A servo's second gear has to turn right above the motor's pinion, which sits under a fixed dome. Take z = 0 at the thrust face on top of the dome.

The dome is 4.9 mm across and reaches down to z = -4.55. A fixed 1 mm pin rises from it; the upper thrust face is at z = 4.95.

All its partners turn on one axis, 6.375 mm to the side:
- the driver: 10 teeth, module 0.25, shift +0.45, z = -3.4 to -1.75, with a large wheel just beneath;
- a pinion it must not touch: 6.04 mm across, z = -1.7 to 2.4;
- the wheel it drives: 41 teeth, module 0.25, shift -0.45, z = 2.4 to 4.7.

Both steps are 4.1:1. At stall the first mesh carries 14 N and the second 54 N. It runs greased at 930 rpm. Our limits: no hobbing under module 0.3, no ground bore under 3 mm. Yearly need: 20,000.

The driver is beside the dome and the driven wheel is above it, so the gear takes the shape of a hat. Its brim has 41 teeth and is 1 mm thick. Its crown passes over the dome, and a 10-tooth pinion stands on top.

The crown is squeezed from both sides. Inside, 5.3 mm leaves 0.2 mm round the dome. Outside, 6.3 mm leaves 0.2 mm to the pinion next to it. That makes the wall 0.5 mm. The pinion settles the material: 54 N over 2.3 mm of tooth is about 310 MPa at the root (Lewis factor 0.3), which calls for hardened steel.

Brim, crown and pinion are one metal injection moulding in stainless 420, hardened. A core forms the 3.1 mm deep hollow, with 0.6 degrees of draft. The teeth are too fine for our hobs.

The crown's top is 1.1 mm thick. Together with the pinion it gives the 1.02 mm bore a length of 4.85 mm on the pin, and 0.1 mm of end play. The bore is broached, as it is too small to grind.

The part in CadQuery (millimetres):

```python
"""Second gear. Shaped like a hat: the brim is toothed, and the crown carries the pinion above the dome.
Here z = 0 is the brim's underside, which lies 3.05 mm below the dome's thrust face when the gear is midway in its end play."""

import math
import cadquery as cq

DRAFT = 0.6  # degrees, on tall moulded walls


class Gear:
    def __init__(self, module, teeth, shift, backlash, tip, root, angle=20):
        self.module, self.teeth, self.shift, self.backlash = module, teeth, shift, backlash
        self.tip, self.root, self.angle = tip, root, angle


SECOND_PINION = Gear(0.25, 10, 0.45, 0, 3.22, 2.06)
SECOND_WHEEL = Gear(0.25, 41, -0.45, 0.04, 10.54, 9.38)
ROOT_FILLET = 0.35  # of the module
SECOND_L = 7.95
SECOND_WHEEL_T = 1
CROWN_D, CROWN_BORE = 6.3, 5.3  # the hat of the second wheel, over the dome
CROWN_HOLLOW, CROWN_T = 3.1, 1.1
SECOND_BORE = 1.02


def polar(radius, angle):
    return radius * math.cos(math.radians(angle)), radius * math.sin(math.radians(angle))


def flank(gear):
    """Five points on one involute flank, as (radius, half the tooth's angle), from its foot to the tip."""
    pressure, pitch = math.radians(gear.angle), gear.module * gear.teeth / 2
    base = pitch * math.cos(pressure)
    thickness = gear.module * (math.pi / 2 + 2 * gear.shift * math.tan(pressure)) - gear.backlash
    involute = lambda angle: math.tan(angle) - angle
    half = lambda r: math.degrees(thickness / 2 / pitch + involute(pressure) - involute(math.acos(min(base / r, 1))))
    foot = max(base, gear.root / 2)
    return [(r, half(r)) for r in (foot + share * (gear.tip / 2 - foot) for share in (0, 0.1, 0.3, 0.6, 1))]


def toothed(gear, z):
    """A gear's outline at z, with a tooth on +x. Inside the base circle the flank runs on radially, into the root fillet."""
    points, step, root, blend = flank(gear), 360 / gear.teeth, gear.root / 2, ROOT_FILLET * gear.module
    foot_half = points[0][1]
    waist = math.sqrt(root * (root + 2 * blend))
    root_half = foot_half + math.degrees(math.asin(blend / (root + blend)))
    outline = cq.Workplane("XY", origin=(0, 0, z)).moveTo(*polar(root, -root_half))
    for k in range(gear.teeth):
        middle = k * step
        rise = [polar(r, middle - a) for r, a in points]
        fall = [polar(r, middle + a) for r, a in points]
        outline = (
            outline.radiusArc(polar(waist, middle - foot_half), blend)
            .lineTo(*rise[0])
            .threePointArc(rise[1], rise[2])
            .threePointArc(rise[3], rise[4])
            .threePointArc(polar(gear.tip / 2, middle), fall[4])
            .threePointArc(fall[3], fall[2])
            .threePointArc(fall[1], fall[0])
            .lineTo(*polar(waist, middle + foot_half))
            .radiusArc(polar(root, middle + root_half), blend)
            .threePointArc(polar(root, middle + step / 2), polar(root, middle + step - root_half))
        )
    return outline.close()


def teeth(gear, z, width):
    """A toothed disc from z up."""
    return toothed(gear, z).extrude(width)


crown = (
    cq.Workplane("XY", origin=(0, 0, SECOND_WHEEL_T))
    .circle(CROWN_D / 2)
    .extrude(CROWN_HOLLOW + CROWN_T - SECOND_WHEEL_T, taper=DRAFT)
)
hollow = cq.Workplane("XY").circle(CROWN_BORE / 2).extrude(CROWN_HOLLOW, taper=DRAFT)

result = (
    teeth(SECOND_WHEEL, 0, SECOND_WHEEL_T)
    .union(crown)
    .union(teeth(SECOND_PINION, CROWN_HOLLOW + CROWN_T, SECOND_L - CROWN_HOLLOW - CROWN_T))
    .cut(hollow)
    .cut(cq.Workplane("XY").circle(SECOND_BORE / 2).extrude(SECOND_L))
)
```
